Where an encoder cable's plastic outlet stands on a motor housing, this seal keeps oil mist and dust out of the slot through which the cores pass. The slot's centre on the housing's flat is the datum: the slot measures 5.4 mm along the motor and 8.6 mm across, with 1.7 mm corners, and a collar of the outlet, 0.1 mm smaller all round, stands in it. Above the flat the outlet leaves a gap of 0.8 mm, in a room that reaches 4.2 mm forward and 5.9 mm to each side, while its foot ends 4.9 mm behind with 4 mm corners; two screws, 5.5 mm forward of the datum and 7.5 mm to each side, close the gap until plastic meets metal, the housing gets to about 95 °C, and 50,000 are needed a year.

The gap is fixed at 0.8 mm by the outlet, so the squeeze depends on the sheet alone. 1 mm of nitrile gives a fifth, enough to seal without lifting the outlet, and nitrile stands oil.

The ring follows the slot. Its opening, 5.3 x 8.5 mm, clears the collar by 0.05 mm all round, so the collar places the gasket during assembly and nothing needs glue. Outside it measures 7.8 x 11 mm, which makes a web 1.25 mm wide. That leaves 0.3 mm in front and 0.4 mm at each side for the rubber to spread, and the 2.9 mm outer corners stay under the outlet's rounded foot.

It is cut from sheet by laser, which suits so narrow a web and needs no die.

The model, in OpenSCAD:

```openscad
// Foot gasket.
//
// The origin lies midway between the outlet's two screws, 5.5 mm forward of the slot's centre;
// x runs rearward along the motor, and z up from the gasket's underside.

$fn = 96;

OUTLET_WALL = 1.2;
PAD_T = 1;
SIGNAL_X = 62;
SIGNAL_SLOT_X = 67.5;
SIGNAL_SLOT = [8.6, 5.4];
SIGNAL_SLOT_R = 1.7;

eps = 0.01;

module signal_slot(grow = 0) {
    translate([SIGNAL_SLOT_X - SIGNAL_X, 0])
        offset(r = SIGNAL_SLOT_R + grow)
            square([SIGNAL_SLOT[1] - 2 * SIGNAL_SLOT_R, SIGNAL_SLOT[0] - 2 * SIGNAL_SLOT_R], center = true);
}

difference() {
    linear_extrude(PAD_T)
        signal_slot(grow = OUTLET_WALL);
    translate([0, 0, -eps])
        linear_extrude(PAD_T + 2 * eps)
            signal_slot(grow = -0.05);
}
```
